On each side of a survey robot's tail, one piece carries the sprung rear wheel's bracket out from the chassis wall and gives the rear cover's foot something to stand on. From the axle line, the wall's outer face and the chassis' underside: the wall is 37 mm high with 6.6 mm holes 62 mm fore and aft at 20 mm height; the bracket bears on a plane 22 mm out and has M6 screws at 30 mm height, 34 mm fore and aft, and one on the axle line at 24 mm; the cover's foot lies at 37 mm height, from 83 mm ahead to 79.5 mm behind, with M4 screws 64 mm fore and aft, 12 mm out. The springs push up with as much as 185 N, 43 mm out from the wall, and six are needed a year.

Threads are needed in three faces, and the load is small but overhung. A solid block of 6061-T6, milled from bar and painted, does this without welding.

It is 166 mm long to carry the whole foot, 22 mm thick and 37 mm high. The spring load tries to turn it about its top edge: 185 N × 43 mm over the 17 mm down to the wall screws is 470 N, or 235 N for each M6. With the screws 10 mm deep in 13 mm of full thread, that is light work for aluminium.

The hole positions keep the threads apart. The wall screws enter at 62 mm from the axle line and the bracket's at 34 mm and zero, so they pass each other. The M4 holes from the top are only 9 mm deep in thread, and their drill stops 2.9 mm above the wall screws' threads.

The two outer upright edges are rounded to 3 mm.

CAD program (build123d, mm):

```python
"""Side block."""

from build123d import *

PITCH = {3: 0.5, 4: 0.7, 5: 0.8, 6: 1}  # ISO coarse
HALF = 120
FLOOR_Z = 143  # underside
DECK_Z = 180
SIDE_BLOCK_L, SIDE_BLOCK_T = 166, 22
SIDE_SCREW_X, SIDE_SCREW_Z = 62, 163
FOOT_SCREW_X = 64
FOOT_SCREW_Y = 132
PLATE_SCREWS = [(-34, 173), (0, 167), (34, 173)]  # x, z
Y = Vector(0, 1, 0)
Z = Vector(0, 0, 1)
SIDES = (-1, 1)  # both ways along the wall from the axle line
CUT = Mode.SUBTRACT


def at(point, way=Z, x=None):
    """The place at a point whose z runs along way."""
    return Plane(origin=point, x_dir=x, z_dir=way).location


def block(x0, x1, y0, y1, z0, z1, mode=Mode.ADD):
    with Locations(((x0 + x1) / 2, (y0 + y1) / 2, (z0 + z1) / 2)):
        Box(abs(x1 - x0), abs(y1 - y0), abs(z1 - z0), mode=mode)


def rod(d, z0, z1, mode=Mode.ADD):
    with Locations((0, 0, (z0 + z1) / 2)):
        Cylinder(d / 2, abs(z1 - z0), mode=mode)


def tapped(d, depth):
    """A blind thread; its tap drill goes three pitches deeper."""
    rod(d, -depth, 0, CUT)
    rod(d - PITCH[d], -depth - 3 * PITCH[d], 0, CUT)


high = DECK_Z - FLOOR_Z
with BuildPart() as side:
    block(-SIDE_BLOCK_L / 2, SIDE_BLOCK_L / 2, 0, SIDE_BLOCK_T, 0, high)
    fillet(side.edges().filter_by(Axis.Z).group_by(Axis.Y)[-1], 3)
    with Locations(*[at((a * SIDE_SCREW_X, 0, SIDE_SCREW_Z - FLOOR_Z), -Y) for a in SIDES], *[at((x, SIDE_BLOCK_T, z - FLOOR_Z), Y) for x, z in PLATE_SCREWS]):
        tapped(6, 13)
    with Locations(*[(a * FOOT_SCREW_X, FOOT_SCREW_Y - HALF, high) for a in SIDES]):
        tapped(4, 9)

result = side.part
```
